An optical sensor steers our cleaning robot along the joint between two rows of panels. I need the arm that holds it ahead of a wheel drive.

The arm fits under the drive's mounting foot, a flat face looking down, and shares its two M6 screws. Seen from below, take the first screw as zero: the second is 24 mm to the left, and forward is square to that line.

The sensor hangs from the arm and looks down. Its centre belongs 46.8 mm forward and 28 mm left. It is 34 mm deep and weighs 90 g, with two M6 holes 78 mm apart, left and right of its centre. To the left of the foot the wheel drive comes as far forward as 27 mm, so stay ahead of it there.

It must not tremble when the wheels cross a joint. Outdoor use, 150 a year.

Foot and sensor both have level faces, so a flat plate will do: 3 mm 5052, laser cut, tumbled and anodised, without a bend.

The outline is an L. The broad part lies under the foot, takes both shared screws and reaches forward to the sensor's right-hand hole. From there a strip 24 mm wide runs left to the other hole. Its rear edge lies 35 mm forward, which leaves 8 mm to the wheel drive. All four holes are 6.6 mm.

For trembling, stiffness counts and not strength. The broad part is about 55 mm wide and overhangs 47 mm, which gives 3EI/L³ of roughly 250 N/mm, or 0.0040 mm/N. The sensor's centre lies 21.5 mm left of that part's middle, and half the load hangs 33 mm out on the strip: twist adds 0.0017 mm/N and the strip's bending 0.0008. That leaves roughly 150 N/mm. With 90 g of sensor and 20 g of strip on it the arm rings at some 185 Hz, far above the jolts of a slowly rolling wheel. The inner corner has a 6 mm radius, the others 3.

The model, in CadQuery:

```python
"""Tracker arm. Clamped under the wheel drive's foot, with the sensor hanging from z = 0.

The brief's first screw is at x = 188.8, y = -463. Forward is -x, and left, as seen from below, is +y.
"""

import cadquery as cq

SIDES = (-1, 1)
CLEAR = {3: 3.4, 4: 4.5, 5: 5.5, 6: 6.6, 8: 9}
BEAM = 30
HALF = BEAM / 2
MODULE_PITCH = 1010
MODULE_Y = 70
SHELL = 1.2
BACK_U = 205
TOP_W = 158
REAR_W = 62
HEAD_BEAMS = [(35, TOP_W - SHELL - HALF), (BACK_U - SHELL - HALF, REAR_W + HALF)]
REAR_BEAM_U = HEAD_BEAMS[1][0]
DRIVE_YS = (-415, 440)
DRIVE_SCREW_YS = (-48, -24)
TRACKER_YS = [MODULE_Y + s * MODULE_PITCH / 2 for s in SIDES]
TRACKER_SCREWS = 78
TRACKER_U = 142
TRACKER_ARM_T = 3

screws, (near, far) = [DRIVE_YS[0] + y for y in DRIVE_SCREW_YS], (TRACKER_YS[0] + s * TRACKER_SCREWS / 2 for s in SIDES)

result = (
    cq.Workplane("XY")
    .polyline([
        (TRACKER_U - 12, near - 10),
        (REAR_BEAM_U + 12, near - 10),
        (REAR_BEAM_U + 12, screws[1] + 10),
        (TRACKER_U + 12, screws[1] + 10),
        (TRACKER_U + 12, far + 10),
        (TRACKER_U - 12, far + 10),
    ])
    .close()
    .extrude(TRACKER_ARM_T)
    .edges("|Z and (<X or >X or >Y)")
    .fillet(3)
    .edges(cq.selectors.NearestToPointSelector((TRACKER_U + 12, screws[1] + 10, TRACKER_ARM_T / 2)))
    .fillet(6)
    .faces(">Z")
    .workplane(origin=(0, 0, TRACKER_ARM_T))
    .pushPoints([*((REAR_BEAM_U, y) for y in screws), (TRACKER_U, near), (TRACKER_U, far)])
    .hole(CLEAR[6])
)
```
